- Clamps a soft foam dust screen behind a cabinet's side panel, and stops the fans from sucking it inward.
- Datum: middle of the screen, in mm.
- Screen: 260 x 104 and 6 thick, to be squeezed to 4 against a gasket with an air window of 232 x 84.
- Fixing points: M3 studs at (±123,±45), each with a spacer 6 across that sets the distance.
- On one side of the cabinet a soft foam duct seals on the frame's inner face. Its upper rim lies 42.5 to 48.5 above the middle, its outer rim 116 to 125 out.
- Room: the wall's opening, 320 x 122.
- Air: up to 16 L/s, with as little blocked as possible.
- Load: foam pressure and draught only.
- Inside the cabinet, unseen; -10 to 50 °C. 800 a year.

The frame needs a closed rim to press the foam and thin bars to back it, with little else in the air's way.

Five openings of 44 x 84 mm do this. The four bars between them are 3 mm wide and take only 12 of the window's 232 mm, yet no stretch of foam wider than 44 mm hangs free in the draught.

The rim follows the screen's outline, 260 x 104 mm. It is 14 mm wide at the ends and 10 mm along the sides, enough for the duct's upper and outer rims to seat on. Four 3.4 mm holes pass the M3 studs but not the 6 mm spacers, so the frame stops on these and cannot crush the foam further.

Sheet of 1.5 mm is laser-cut and stays flat. Galvanised steel needs no coating in a place that nobody sees, which saves a step.

The model, in CadQuery:

```python
"""Screen frame."""

import cadquery as cq

SHEET = 1.5
CLEAR = {3: 3.4, 4: 4.5, 5: 5.5}
PANEL_R = 4
SCREEN = (260, 104)
SCREEN_STUDS = (246, 90)
PANE, PANES, PANE_PITCH = (44, 84), 5, 47  # openings of the screen's frame


frame = (
    cq.Workplane("XY")
    .box(*SCREEN, SHEET, centered=(True, True, False))
    .faces(">Z")
    .workplane()
    .rarray(PANE_PITCH, 1, PANES, 1)
    .rect(*PANE)
    .cutThruAll()
    .edges("|Z")
    .fillet(PANEL_R)
    .faces(">Z")
    .workplane()
    .rect(*SCREEN_STUDS, forConstruction=True)
    .vertices()
    .hole(CLEAR[3])
)

result = frame
```
